An air cylinder pushes a load port's stage, with its wafer pod, 70 mm to the tool. This part fixes the cylinder to the table's base plate. Datum: the cylinder's axis at the shoulder of its barrel.

- Cylinder: threaded nose M16 x 1.5, 17 mm long, before the shoulder; nut 8 mm thick and 24 mm across flats. Behind the shoulder the barrel is Ø20.
- Base plate: flat, 9 mm thick, 16 mm below the axis.
- Force: 201 mm² x 0.52 MPa = 105 N along the axis, pushing the cylinder backward while the stage docks. The return stroke is weaker.
- Room on the base plate: 20 mm before the shoulder, 22 mm behind it, 28 mm to either side. The table's deck is 17 mm above the axis.
- The cylinder is put on this part first, and both are then fixed from above. The elbow fitting of its front air port, in the barrel's side 7 mm behind the shoulder, goes in last.
- 5 to 30 °C, clean room.
- 400 pieces a year.

The cylinder hangs by its nose, 16 mm above the plate, so the part is an angle: a wall for the nose and a toe for the screws. I mill it from flat 6061 bar and anodise it.

The wall is 8 mm thick. With the 8 mm nut it uses 16 of the nose's 17 mm. Its hole is Ø16.5.

The toe points back under the barrel, which saves length. At 5 mm thick it leaves 1 mm below the Ø20 barrel. The two M4 screws are 32 mm apart, so their heads stand 2.5 mm clear of the barrel's sides and can be reached from above. That makes the foot 42 mm wide. Once in, the port's fitting covers one of the screws, and comes out first when that screw has to be turned again.

Docking tips the foot about the toe's end, 6 mm behind the screws: 105 x 16/6 = 280 N on the pair. At the screw holes the toe sees 105 x 16/((42 − 9) x 5²/6) = 12 MPa.

The model, in build123d:

```python
"""Dock foot. z runs along the cylinder's axis toward the tip of its nose, y down to the base plate."""

from typing import NamedTuple
from build123d import *

X = Vector(1, 0, 0)
Y = Vector(0, 1, 0)
CAP = "ISO4762"
SUNK = "ISO10642"
CLEARANCE = {2: 2.4, 2.5: 2.9, 3: 3.4, 4: 4.5, 5: 5.5, 6: 6.6, 8: 9}
COUNTERBORE = {3: 6, 4: 8, 5: 9.5, 6: 11}
LEAD_IN = 0.5  # chamfer at the mouth of a seat


def frame(origin, z, x):
    """A place whose z and x axes point the given ways."""
    return Location(Plane(origin, x_dir=x, z_dir=z))


def spots(way, level, pairs):
    """Places on a face square to an axis, their z along way; pairs are the other two coordinates."""
    if way.X:
        return [frame((level, y, z), way, Y) for y, z in pairs]
    if way.Y:
        return [frame((x, level, z), way, X) for x, z in pairs]
    return [frame((x, y, level), way, X) for x, y in pairs]


def grid(firsts, seconds):
    return [(a, b) for a in firsts for b in seconds]


def row(count, pitch, middle=0):
    return [middle + (k - (count - 1) / 2) * pitch for k in range(count)]


class Screws(NamedTuple):
    """The screws of one joint. Places lie on the parting face, z toward the heads; grip is the length above that face."""
    name: str
    norm: str
    d: float
    length: float
    grip: float
    places: list

    def at(self, *frames):
        return self._replace(places=[f * p for f in frames for p in self.places])


DOCK_AXIS_H = 16
DOCK_NOSE = (16, 1.5)
DOCK_FOOT_T = 8
DOCK_FOOT_SCREWS = Screws("Dock foot screw", CAP, 4, 12, 5, spots(-Y, DOCK_AXIS_H, grid(row(2, 32), [-10])))


def rect(u, v, radius=0, mode=Mode.ADD):
    """In a sketch: the rectangle between the two values of u and of v."""
    with Locations((sum(u) / 2, sum(v) / 2)):
        if radius:
            RectangleRounded(abs(u[1] - u[0]), abs(v[1] - v[0]), radius, mode=mode)
        else:
            Rectangle(abs(u[1] - u[0]), abs(v[1] - v[0]), mode=mode)


def rod(d, z0, z1, places=(Pos(),), mode=Mode.ADD):
    """A round boss from z0 to z1 on the axis of each place."""
    with Locations(*[p * Pos(0, 0, (z0 + z1) / 2) for p in places]):
        Cylinder(d / 2, abs(z1 - z0), mode=mode)


def drill(d, z0, z1, places=(Pos(),)):
    rod(d, z0, z1, places, Mode.SUBTRACT)


def lead_in(d, places, size=LEAD_IN):
    """Chamfers the mouths of holes; z of each place points out of its hole."""
    with Locations(*places):
        Cone(d / 2, d / 2 + size, size, align=(Align.CENTER, Align.CENTER, Align.MAX), mode=Mode.SUBTRACT)


def clear(screws, through=0):
    """Clearance holes; countersunk for such heads, counterbored where the piece (through) is thicker than the grip."""
    d = CLEARANCE[screws.d]
    drill(d, 0, screws.grip, screws.places)
    if through:
        drill(COUNTERBORE[screws.d], screws.grip, through, screws.places)
    if screws.norm == SUNK:
        lead_in(d, [p * Pos(0, 0, screws.grip) for p in screws.places], (2.24 * screws.d - d) / 2)


width, crown, toe = 42, 13, 16
with BuildPart() as foot:
    with BuildSketch(Plane.YZ):
        rect((-crown, DOCK_AXIS_H), (0, DOCK_FOOT_T))
        rect((DOCK_AXIS_H - DOCK_FOOT_SCREWS.grip, DOCK_AXIS_H), (-toe, 0))
    extrude(amount=width / 2, both=True)
    drill(DOCK_NOSE[0] + 0.5, 0, DOCK_FOOT_T)
    clear(DOCK_FOOT_SCREWS)

result = foot.part
```
